Two 4 mm wire ropes end inside a manipulator's arm, one near each side wall, and each needs a fixed point. The ropes arrive made up, with a swaged stop 9 mm across and 12 mm long, and a fitter must be able to fix and free them here from the arm's open underside, with the stop left on. From the arm's middle plane, an aluminium cheek with a 16 mm bore stands at 29 to 44 mm, the rope runs along the arm at 52 mm, and the side wall begins at 62 mm. A 12 mm hole in that wall, 6 mm below the rope's line, lets a key in. An M6 set screw in the cheek, parallel to the rope, clamps what stands in the bore. One rope may have to carry the whole 526 N. Make 120 a year, one design for both sides.

Changing a finished rope means laying it in sideways. The 20 mm head therefore has a 4.5 mm slot from its underside up to the rope's line. The stop is then drawn into a 9.2 mm seat, which keeps it from dropping out while the rope is tight. An M4 set screw, reached through the wall's hole, shuts the slot below a slack rope.

There is a seat on both faces, with a 6 mm web between them, so the same piece serves left and right. The stop bears on about 36 mm² of the web, and 526 N gives 15 MPa.

A 16 mm shank fills the cheek's 15 mm, and the cheek's M6 set screw holds it there with the slot facing down. With the rope 8 mm outside, it bends at about 10 MPa. C45 bar is turned to both diameters, and slot and seats are milled. The head ends at 59.5 mm, 2.5 mm from the wall.

CAD program (build123d, mm):

```python
"""Rope anchor. Z runs from the arm's middle plane toward the side wall, X along the rope, and +Y points down in the arm; DOWN here is -Z."""

from build123d import *

DOWN = (0, 0, -1)
OUT = (1, 0, 0)
SIDES = (-1, 1)
ROPE_Y = 52
ROPE_D = 4
ANCHOR_D = 20
GATE = 6
CHEEK_Y = 29
CHEEK_T = 15
AXLE_D = 16
BEARING_W = 8
STOP_SEAT = 3


def block(x, y, z, mode=Mode.ADD):
    with Locations((x[0], y[0], z[0])):
        Box(x[1] - x[0], y[1] - y[0], z[1] - z[0], align=Align.MIN, mode=mode)


def rod(d, at, way, length, mode=Mode.ADD):
    with Locations(Plane(at, z_dir=way)):
        Cylinder(d / 2, length, align=(Align.CENTER, Align.CENTER, Align.MIN), mode=mode)


def hole(d, at, way, depth):
    rod(d, at, way, depth, Mode.SUBTRACT)


def outside(start, *steps, edge=0.5):
    """A stepped shaft about Z from (diameter, end) pairs, with its edges chamfered."""
    points = [(0, start)]
    for k, (d, end) in enumerate(steps):
        before, after = (steps[k - 1][0] if k else 0), (steps[k + 1][0] if k + 1 < len(steps) else 0)
        points += [(d / 2 - edge, start), (d / 2, start + edge)] if d > before else [(d / 2, start)]
        points += [(d / 2, end - edge), (d / 2 - edge, end)] if d > after else [(d / 2, end)]
        start = end
    spun(points + [(0, start)])


def spun(points, mode=Mode.ADD):
    revolve(Face(Wire.make_polygon([(r, 0, z) for r, z in points])), Axis.Z, mode=mode)


SEAT_Y = ROPE_Y - BEARING_W / 2
AXLE_END = SEAT_Y + BEARING_W + 3.5

way = ROPE_D + 0.5
with BuildPart() as anchor:  # the rope is laid into the slot, its stop drawn into the seat on either side, and a set screw shuts the slot
    outside(CHEEK_Y, (AXLE_D - 0.04, CHEEK_Y + CHEEK_T), (ANCHOR_D, AXLE_END))
    hole(way, (-ANCHOR_D, 0, ROPE_Y), OUT, 2 * ANCHOR_D)
    block((-ANCHOR_D, ANCHOR_D), (0, ANCHOR_D), (ROPE_Y - way / 2, ROPE_Y + way / 2), Mode.SUBTRACT)
    for side in SIDES:
        hole(9.2, (side * STOP_SEAT, 0, ROPE_Y), (side, 0, 0), ANCHOR_D)
    hole(4, (0, GATE, AXLE_END), DOWN, AXLE_END - ROPE_Y)

result = anchor.part
```
